- Purpose: turn a toy dog's crankshaft rotation into a 5 mm stroke (2.5 each way) of the flat rod that wags its tail.
- Datum: the rod's middle plane, on the shaft's axis; plus is toward the right wall.
- Rod: 4.0 mm thick, with an upright fork slot 10.8 mm wide between 3 mm bars. The slot's closed end is 8.1 below the axis. Guides stop the rod at +2.2; nothing yet stops its fork end moving toward minus.
- Shaft: hexagon, 3.0 mm across flats, running right through.
- Along the shaft, a clip's face stands at -6.05 and a crank hub's end at +9.5.
- Load: 13 N from the rod when the tail is held; 64 rpm, greased.
- The wag's phase against the legs is free.
- Yearly need: 100,000.

A 10.6 mm eccentric, set 2.5 mm off the shaft, fills the fork's slot with 0.2 mm of play and gives the stroke. That diameter is also about the least that still covers the 5.4 mm hub: 2.7 + 2.5 = 5.2 mm of radius.

The rod could slip off toward minus, so a 17 mm flange stands 0.2 mm from its face. It is centred on the shaft and overlaps both fork bars at every angle, by 0.5 mm at least, with the slot's play all on one side.

Hubs on both sides reach from the clip to 0.4 mm short of the crank hub. They place the cam without a screw.

It is moulded in acetal, which slides well on the rod. Torque is small, 13 N × 2.5 mm = 33 N mm, so a loose 3.1 mm hexagon over 8.5 mm of length is enough. The rest of the bore is a 3.65 mm round that clears the shaft's corners. A 3 mm blind hole cores the eccentric's thick side against sinks.

The model, in build123d:

```python
"""Tail cam. Z is from the rod's middle; the flange keeps the rod in its guides, and a clip and the hub keep the cam in its place."""

import math
from build123d import *

RIB = 1.2
DRAFT = 0.7
LEAST_DRAFT = 0.55
RUN = 0.2
CRANK_ANGLE = 260
SHAFT_AF = 3
HEX_PLAY = 0.1
JOURNAL_Z = 17.5
CLIP_Z = 1.95
SLEEVE_D = 5.4
TAIL_THROW = 2.5
CAM_D = 10.6
ROD_Z = 8
ROD_THICK = 4


def taper(root, tip, draft):
    return abs(root - tip) * math.tan(math.radians(draft))


def cone(at, d, root, tip, draft=DRAFT):
    base = Plane((*at, tip), x_dir=(1, 0, 0), z_dir=(0, 0, root - tip))
    return Solid.make_cone(d / 2, d / 2 + taper(root, tip, draft), abs(root - tip), base) if draft else Solid.make_cylinder(d / 2, abs(root - tip), base)


def peg(at, d, root, tip, draft=DRAFT):
    add(cone(at, d, root, tip, draft))


def bore(at, d, mouth, floor, draft=0.0, lead=0.0):
    add(cone(at, d, mouth, floor, draft), mode=Mode.SUBTRACT)
    if lead:
        add(cone(at, d - 0.2, mouth, mouth + math.copysign(lead + 0.1, floor - mouth), 45), mode=Mode.SUBTRACT)


def hex_bore(across, mouth, floor, turn=0):
    with BuildSketch(Plane.XY.offset(mouth)) as flats:
        RegularPolygon(across / 2, 6, major_radius=False, rotation=turn)
    extrude(flats.sketch, floor - mouth, mode=Mode.SUBTRACT)
    add(cone((0, 0), across - 0.2, mouth, mouth + math.copysign(0.45, floor - mouth), 45), mode=Mode.SUBTRACT)


flange, top, hub = -ROD_THICK / 2 - RUN, ROD_THICK / 2 - 3 * RUN, JOURNAL_Z - 2 * RUN - ROD_Z
with BuildPart() as cam:
    peg((0, 0), CAM_D + 2 * TAIL_THROW + 1.4, flange, flange - RIB, 0)
    peg((0, -TAIL_THROW), CAM_D, flange, top, 0)
    peg((0, 0), SLEEVE_D, top, hub, LEAST_DRAFT)
    bore((0, -TAIL_THROW - 2.1), 3, top, flange, DRAFT)
    peg((0, 0), SLEEVE_D, flange - RIB, CLIP_Z - ROD_Z, 0)
    hex_bore(SHAFT_AF + HEX_PLAY, CLIP_Z - ROD_Z, top + 1, CRANK_ANGLE)
    bore((0, 0), 3.65, hub, top + 1, LEAST_DRAFT)

result = cam.part
```
